This gear tilts a welding positioner's head, from 18° forward of level to 90° backward. Measure from the tilt axis and the worm's mid-plane.

- Worm: single start, right-hand, module 2, 20°, 26 mm pitch diameter. Its axis passes 83 mm away, 15° forward of straight below.
- Trunnion: 29.9 mm, with an 8 mm key 25 mm long. The key points at the worm when the head is fully forward. Its collar is 15 mm from the mid-plane on the head's side.
- Fixed bush flange: 21 mm on the other side. It locates the head sideways, with 0.4 mm of play.
- End stop: a fixed 12 mm pin, 46 mm straight below the axis.
- The table tilts with the gear. Its underside is 76 mm from the axis, and clamping nuts hang 12 mm below it.
- Loads: 70 N m; 3.5 kN on the pin; 280 N sideways.
- 1,000 a year.

The centre distance leaves a 70 mm pitch radius, so module 2 gives 70 teeth to the full circle. At 70 N m they carry 1,000 N.

A full wheel would reach 72 mm toward the table, but the nuts leave only 64 mm. The worm never meets that side, so it is cut off flat 26.5 mm from the axis. The nearest tooth is then about 27 mm below the table.

Sand casting gives the sector and its hub in one piece. The teeth are 16 mm wide and hobbed straight through. Without a throat they touch the worm almost at a point, so they are induction hardened, which GJS-600 allows.

The 48 mm hub is 35.6 mm long. It fills the space from collar to bush flange less the 0.4 mm of play, so its outer end locates the head.

A curved slot, 13.1 mm wide at 46 mm radius, takes the pin and ends the travel after 108°. About 15 mm of iron remains between slot and tooth roots, and as much toward the hub.

The model, in build123d:

```python
"""Tilt wheel, drawn with the head fully forward.

The origin is on the tilt axis in the worm's mid-plane; z points to the head's side and +x to the worm.
TILT_X and THRUST_X are measured along the tilt axis from the table's axis.
"""

from math import acos, atan, cos, degrees, pi, radians, sin, tan
from build123d import *

KEY = {12: (4, 4, 2.5, 1.8), 15: (5, 5, 3, 2.3), 18: (6, 6, 3.5, 2.8), 30: (8, 7, 4, 3.3)}  # DIN 6885 by shaft: wide, high, in shaft, in hub
TILT = 18
TILT_TRAVEL = TILT + 90
TRUNNION_D = 30
THRUST_X = 145.6  # the head's thrust faces, 0.4 off the pivot bushes
TILT_M = 2
TILT_TEETH = 70
TILT_WORM_D = 26
TILT_FACE = 16
TILT_CENTRES = (TILT_M * TILT_TEETH + TILT_WORM_D) / 2
CRANK_RISE = 15  # the worm's angle forward of straight below
TILT_X = -125
TILT_HUB_D = 48
TILT_HUB_IN = 15
TILT_BACK = 26.5
STOP_R = 46
STOP_D = 12
CUT = Mode.SUBTRACT


def polar(r, angle):
    return r * cos(radians(angle)), r * sin(radians(angle))


def outline(points):
    """A polygon; a third number rounds that corner."""
    with BuildSketch(mode=Mode.PRIVATE) as sketch:
        Polygon(*[p[:2] for p in points], align=None)
        for x, y, r in (p for p in points if len(p) == 3):
            fillet(sketch.vertices().sort_by_distance((x, y, 0))[0], r)
    return sketch.sketch


def rect(x0, y0, x1, y1, *r):
    return [(x0, y0, *r), (x1, y0, *r), (x1, y1, *r), (x0, y1, *r)]


def prism(shape, z0, z1, at=((0, 0),), on=Plane.XY, mode=Mode.ADD):
    with BuildSketch(on.offset(z0)) as sketch:
        with Locations(*at):
            add(outline(shape) if isinstance(shape, list) else shape)
    extrude(sketch.sketch, z1 - z0, dir=on.z_dir, mode=mode)


def boss(d, z0, z1, at=((0, 0),), on=Plane.XY, mode=Mode.ADD):
    prism(Face(Wire.make_circle(d / 2)), z0, z1, at, on, mode)


def hole(d, z0, z1, at=((0, 0),), on=Plane.XY):
    boss(d, z0, z1, at, on, CUT)


def keyed_bore(d, z0, z1):
    wide, _, _, deep = KEY[d]
    hole(d, z0, z1)
    prism(rect(0, -wide / 2, d / 2 + deep, wide / 2), z0, z1, mode=CUT)


def lead_angle(m, worm_d):
    return degrees(atan(m / worm_d))


def backlash(m):
    return 0.1 * m


def wheel_teeth(m, teeth, face, helix=0):
    """Involute teeth; one stands on +x at z = 0."""
    r, involute = m * teeth / 2, lambda a: tan(a) - a
    base = r * cos(radians(20))
    half = lambda at: degrees((pi * m / 2 - backlash(m)) / 2 / r + involute(radians(20)) - involute(acos(min(1, base / at))))
    radii, lean = (r - 1.25 * m, r, r + m), degrees(face / 2 * tan(radians(helix)) / r)
    with BuildSketch(mode=Mode.PRIVATE) as section:
        with BuildLine():
            for a in (360 * k / teeth for k in range(teeth)):
                rising = ThreePointArc(*[polar(at, a - half(at)) for at in radii])
                falling = ThreePointArc(*[polar(at, a + half(at)) for at in radii[::-1]])
                Line(rising @ 1, falling @ 0)
                Line(falling @ 1, polar(radii[0], a + 360 / teeth - half(radii[0])))
        make_face()
    loft([Pos(0, 0, s * face / 2) * Rot(0, 0, s * lean) * section.sketch.face() for s in (-1, 1)], ruled=True)


TILT_HUB_OUT = -THRUST_X - TILT_X


def stop_slot():
    """The stop pin meets its ends at the two ends of the tilt."""
    with BuildSketch(mode=Mode.PRIVATE) as slot:
        play = degrees(0.5 / STOP_R)
        SlotArc(Edge.make_circle(STOP_R, start_angle=CRANK_RISE + play, end_angle=CRANK_RISE + TILT_TRAVEL - play), STOP_D + 1.1)
    return slot.sketch


def sector_back():
    """The side that the worm never reaches is left off, which gives room to bolts in the table's slots."""
    return Rot(0, 0, TILT_TRAVEL / 2) * outline(rect(-TILT_CENTRES, -TILT_CENTRES, -TILT_BACK, TILT_CENTRES))


with BuildPart() as wheel:
    # The hob feeds along the axis, so the teeth have no throat and are hardened instead
    wheel_teeth(TILT_M, TILT_TEETH, TILT_FACE, lead_angle(TILT_M, TILT_WORM_D))
    prism(sector_back(), -TILT_FACE, TILT_FACE, mode=CUT)
    boss(TILT_HUB_D, TILT_HUB_OUT, TILT_HUB_IN)
    keyed_bore(TRUNNION_D, TILT_HUB_OUT, TILT_HUB_IN)
    prism(stop_slot(), -TILT_FACE, TILT_FACE, mode=CUT)

result = wheel.part
```
